This is the inner plate of a kettle's whistle. Steam from the spout goes through its hole, crosses a cavity and leaves by a 5 mm hole in the cap above. The plate is also the valve face that shuts the spout.

Heights are from the spout's rim, outward along its axis. The rim is a ground metal ring, 28 mm outside and 26.8 mm inside; on one side it is flattened, and there its wall runs from 12.6 to 13.2 mm off the axis. The cap's rolled edge is half-round inside, 33.4 mm across at its deepest, and takes sheet 0.5 mm thick, lying from 0 to 0.5 mm. The cap's inner face is at 7.7 mm, and the two plates should be 5 to 10 mm apart.

At 1 kW, 0.44 g of steam a second must pass with a Reynolds number over 2,000. The plate works at 100 °C. Make 100,000 a year.

The seat decides the outer zone. It has to be flat wherever the spout's rim runs, even on the flattened side, so the ring is flat from about 12 mm radius outward. At 32.9 mm across it ends where the half-round of the cap's edge begins.

Inside the ring the disc is dished 1.5 mm into the spout. The dish stiffens thin sheet, and it sets the plates 8.7 mm apart; a flat disc would leave 7.2 mm. It begins at 23 mm across, so it clears the bore.

The hole is 5 mm. At 0.44 g/s the Reynolds number is 4 x 0.00044 / (3.14 x 0.005 x 0.000012), about 9,300. The piece is 0.5 mm 304, blanked, dished and pierced, with gentle 1.5 mm bends.

CAD program (FreeCAD, mm):

```python
"""Whistle disc."""

import math

import FreeCAD as App
import Part
from FreeCAD import Vector

CAP_D = 35
WHISTLE_D = 5
CAP_T = 0.8
DISC_T = 0.5
DISH_D = 23
DISH_H = 1.5
BEND_R = 1.5  # at the middle of the sheet

t = DISC_T
z, r = DISC_T / 2, DISH_D / 2
r_in = WHISTLE_D / 2
r_out = CAP_D / 2 - CAP_T - DISC_T / 2

# The dish wall rises DISH_H over a run of 2 * DISH_H
slope = math.atan2(DISH_H, 2 * DISH_H)
setback = BEND_R * math.tan(slope / 2)
foot = (r - 2 * DISH_H - setback, z - DISH_H + BEND_R)  # bend centres
rim = (r + setback, z - BEND_R)


def bend(centre, radius):
    """Flat end, middle and sloped end of a bend; a negative radius bends over the top."""
    return [
        Vector(centre[0] + radius * math.sin(a), 0, centre[1] - radius * math.cos(a))
        for a in (0, slope / 2, slope)
    ]


foot_low = bend(foot, BEND_R + t / 2)
foot_top = bend(foot, BEND_R - t / 2)
rim_low = bend(rim, -(BEND_R - t / 2))
rim_top = bend(rim, -(BEND_R + t / 2))

in_low = Vector(r_in, 0, z - DISH_H - t / 2)
in_top = Vector(r_in, 0, z - DISH_H + t / 2)
out_low = Vector(r_out, 0, z - t / 2)
out_top = Vector(r_out, 0, z + t / 2)

# The inner whistle plate: its flat ring seats on the spout's rim.
profile = [
    Part.LineSegment(in_low, foot_low[0]),
    Part.Arc(foot_low[0], foot_low[1], foot_low[2]),
    Part.LineSegment(foot_low[2], rim_low[2]),
    Part.Arc(rim_low[2], rim_low[1], rim_low[0]),
    Part.LineSegment(rim_low[0], out_low),
    Part.LineSegment(out_low, out_top),
    Part.LineSegment(out_top, rim_top[0]),
    Part.Arc(rim_top[0], rim_top[1], rim_top[2]),
    Part.LineSegment(rim_top[2], foot_top[2]),
    Part.Arc(foot_top[2], foot_top[1], foot_top[0]),
    Part.LineSegment(foot_top[0], in_top),
    Part.LineSegment(in_top, in_low),
]
face = Part.Face(Part.Wire([curve.toShape() for curve in profile]))
result = face.revolve(Vector(0, 0, 0), Vector(0, 0, 1), 360)
Part.show(result)
```
